This plate closes the underside of a vacuum gripper's 120 x 60 mm housing and carries its 14 cup stems. Measured from the middle of the plate, the stems stand at x = 0, ±20 and ±40 mm for y = ±14, and at x = ±10 and ±30 for y = 0; each has a hollow G1/8 stud that enters 6.5 mm from below over a 14 mm sealing ring, and is tightened by a key from above. The housing has a chamber 100 x 44 mm with R12 corners and an O-ring in a groove reaching 108.6 x 52.6 mm, and is joined by M6 screws from below at (-54, -24) and (54, 24) and M4 screws from above, 9.5 mm deep, at (54, -23) and (-54, 23). It sees -0.6 to 2 bar in a dry hall, and 300 are needed a year.

Blow-off is the hard case: 2 bar inside the O-ring pushes the plate off with about 1.1 kN. I make it 10 mm thick, which also gives the M4 screws their 9.5 mm of thread.

A register 3 mm high enters the chamber with 0.15 mm of play on each side and locates the plate without dowels. Outside it the top stays flat, as the seat for the O-ring.

The G1/8 threads run through all 13 mm, so air passes and the key reaches each stem from above. Between the mouths of the nearest ports 7.2 mm of metal remains, and the sealing rings lie 3.2 mm apart on a flat underside. The corner holes lie outside the O-ring, so they can go right through. The M6 holes are 6.6 mm, opened to 6.9 mm at the mouth to clear the fillet under the screw's head.

It is milled from 6061-T6 flat bar in two set-ups. In a dry hall it can stay bright.

The part in build123d (millimetres):

```python
"""Cup plate. Origin in the middle of the face that carries the cups."""

from build123d import *

G18 = 9.728
M4 = 4.0
M6_CLEAR = 6.6
G18_MOUTH = 10
M4_MOUTH = 4.4
M6_CLEAR_MOUTH = 6.9  # clears the fillet under the head
EDGE, CORNER_R = 0.3, 0.5  # edge break, and the radius of upright corners
LENGTH, WIDTH = 120, 60
CUP_PITCH, ROW_PITCH, CUPS_IN_ROW = 20, 14, 5
ROWS = [(0, CUPS_IN_ROW - 1), (-ROW_PITCH, CUPS_IN_ROW), (ROW_PITCH, CUPS_IN_ROW)]
STEMS = [((k - (count - 1) / 2) * CUP_PITCH, y) for y, count in ROWS for k in range(count)]
CORNER_X, M6_Y, M4_Y = 54, 24, 23
M6_CORNERS = [(-CORNER_X, -M6_Y), (CORNER_X, M6_Y)]  # screws from below
M4_CORNERS = [(CORNER_X, -M4_Y), (-CORNER_X, M4_Y)]  # screws from above
CHAMBER_L = 100
CHAMBER_W = 44
CHAMBER_R = 12
PLATE_H = 10
REGISTER_H, REGISTER_PLAY = 3, 0.15  # enters the chamber and locates the plate


def round_chamber(offset):
    """Length, width and corner radius of an outline that runs so far outside the chamber's wall."""
    return CHAMBER_L + 2 * offset, CHAMBER_W + 2 * offset, CHAMBER_R + offset


height = PLATE_H + REGISTER_H
with BuildPart() as plate:
    with BuildSketch():
        RectangleRounded(LENGTH, WIDTH, CORNER_R)
    extrude(amount=PLATE_H)
    chamfer(plate.edges().filter_by(Plane.XY), EDGE)
    # Register
    with BuildSketch(Plane.XY.offset(PLATE_H)):
        RectangleRounded(*round_chamber(-REGISTER_PLAY))
    extrude(amount=REGISTER_H)
    chamfer(plate.edges().group_by(Axis.Z)[-1], EDGE)
    for holes, d, mouth, top in ((STEMS, G18, G18_MOUTH, height), (M4_CORNERS, M4, M4_MOUTH, PLATE_H),
                                 (M6_CORNERS, M6_CLEAR, M6_CLEAR_MOUTH, PLATE_H)):
        for z, flip in ((0, 180), (top, 0)):
            with Locations(*[Location((x, y, z), (flip, 0, 0)) for x, y in holes]):
                CounterSinkHole(d / 2, mouth / 2, top, 90)

result = plate.part
```
